- Core of a driven robot wheel. A soft tyre, 35 across and 9 wide, is moulded round it afterwards and must not creep or peel.
- Datum: wheel centre.
- Axle: steel, 6 across with one flat, 5.3 over it, pushed in from the robot's side. It carries the hub from 4.35 inboard to 5.1 outboard.
- Bush flanges, 9.5 across, face the hub at 4.5 inboard and 5.25 outboard.
- Drive torque 0.15 N m at most; hard set-down 250 N radially.
- The wheel's outer side is partly in view.
- 40,000 a year.

The tyre needs a rim that survives a second moulding and grips without glue. The rim is 28 mm across and leaves 3.5 mm of soft material. Twelve blocks, each 3.5 mm long and 2 mm wide, stand about 1 mm out of its middle. The tyre flows round them, so they stop it from turning and from sliding off sideways. The gate also sits on this bead, where the tyre covers it.

ABS is stiff enough. The single flat bears about 14 MPa at its edge under the full torque, and the set-down puts 250 / (6 × 8.85) = 5 MPa on the bore.

The hub is hollowed from both sides to a 2 mm web, so that boss and rim cool evenly. The mould parts in the middle. The bore narrows from both faces toward it and ends about 0.09 mm tight, which holds the hub on the axle. A 0.3 mm chamfer on the inner face leads the axle in.

The part in FreeCAD (millimetres):

```python
"""Wheel hub."""

import math
import FreeCAD as App
import Part
from FreeCAD import Vector

PLATE = 2
DRAFT = 0.6
LEAD_IN = 0.3
WHEEL_W = 9
HUB_D = 28
AXLE_SEAT = 6
AXLE_SEAT_FLAT = 5.3
SLOPE = math.tan(math.radians(DRAFT))


def turned(profile):
    """Revolves a profile of (radius, z) about the Z axis."""
    points = [Vector(r, 0, z) for r, z in profile]
    face = Part.Face(Part.makePolygon(points + points[:1]))
    return face.revolve(Vector(0, 0, 0), Vector(0, 0, 1), 360)


def flatted(d, across):
    """A D-shaped seat, its flat toward +y, that narrows toward the middle."""
    half = WHEEL_W / 2
    narrowing = half * SLOPE
    seat = turned([(0, -half), (d / 2, -half), (d / 2 - narrowing, 0), (d / 2, half), (0, half)])
    flat = across - d / 2
    points = [
        Vector(-d, flat, -half),
        Vector(-d, flat - narrowing, 0),
        Vector(-d, flat, half),
        Vector(-d, d, half),
        Vector(-d, d, -half),
    ]
    beyond = Part.Face(Part.makePolygon(points + points[:1])).extrude(Vector(2 * d, 0, 0))
    return seat.cut(beyond)


def hub_rim():
    """The rim with the toothed bead that keys the tyre."""
    half = WHEEL_W / 2
    rim = turned([
        (0, -half),
        (HUB_D / 2, -half),
        (HUB_D / 2 + half * 3 * SLOPE, 0),
        (HUB_D / 2, half),
        (0, half),
    ])
    tooth = Part.makeBox(2, 3.5, PLATE, Vector(HUB_D / 2 - 1, -3.5 / 2, -PLATE / 2))
    teeth = [tooth.rotated(Vector(0, 0, 0), Vector(0, 0, 1), i * 30) for i in range(12)]
    return rim.multiFuse(teeth).removeSplitter()


hub = hub_rim()
for side in (1, -1):
    hub = hub.cut(turned([
        (4.9, side * WHEEL_W / 2),
        (HUB_D / 2 - 1.7, side * WHEEL_W / 2),
        (HUB_D / 2 - 1.9, side),
        (5.1, side),
    ]))
hub = hub.cut(flatted(AXLE_SEAT, AXLE_SEAT_FLAT))  # 0.09 tight in the middle
lead_in = AXLE_SEAT / 2 + LEAD_IN
hub = hub.cut(Part.makeCone(lead_in, 0, lead_in, Vector(0, 0, -WHEEL_W / 2)))

result = hub.removeSplitter()
Part.show(result)
```
